A toy dog's rear feet are balls with a black tyre round the middle, 5 mm wide. The front feet don't have one, and this piece gives them the same look at the toe. It is fixed, but it takes many of the bumps.

- Front foot: a hollow ball of 25 mm radius with 1.8 mm walls, made of two shells that meet in its middle plane.
- Slot for the band: 5.2 mm wide, half in each shell, over 56 degrees of the ball's front.
- It must withstand bumps and a 70 N pull outward.
- The shells are closed over it by hand; extra fasteners are unwelcome.
- Two per dog make 200,000 a year.

The shells close over the slot anyway, so they can hold the band. I give it a flange that lies behind their walls, 7.6 mm wide against a 5.2 mm slot. It is laid in one shell and trapped by the other.

The visible part is 5 mm wide and spans 55.4 degrees, a little less than the slot. It stands at 26 mm radius, 1 mm proud of the ball, with broken edges, so it reads as a tyre and takes the bump before the white ball does.

Black ABS is enough. The flange is about 1.2 mm thick where it leaves the band and 22 mm long on each side, so 70 N shears 53 mm2 at 1.3 MPa. It is symmetrical about its middle plane, where the mould parts, so left and right feet share it.

The model, in CadQuery:

```python
"""Toe band."""

import cadquery as cq

WALL = 1.8
BALL = 25
TOE = 26
TYRE_WIDE = 5
TOE_ARC = (158, 214)


def mirrored(points):
    """A half outline followed by its mirror image across the first axis."""
    return [*points, *((a, -b) for a, b in points[::-1] if b)]


half, inside = TYRE_WIDE / 2, BALL - WALL - 0.15
# the flange lies behind the shells' walls
edge = [(TOE, 0), (TOE - 0.1, half - 0.4), (TOE - 0.5, half), (inside - 0.15, half), (inside - 0.35, half + 1.3), (inside - 1.3, half + 1.3), (inside - 1.4, 0)]
band = (
    cq.Workplane("XZ")
    .polyline(mirrored(edge))
    .close()
    .revolve(TOE_ARC[1] - TOE_ARC[0] - 0.6, (0, 0), (0, 1))
    .rotate((0, 0, 0), (0, 0, 1), TOE_ARC[0] + 0.3)
)

result = band
```
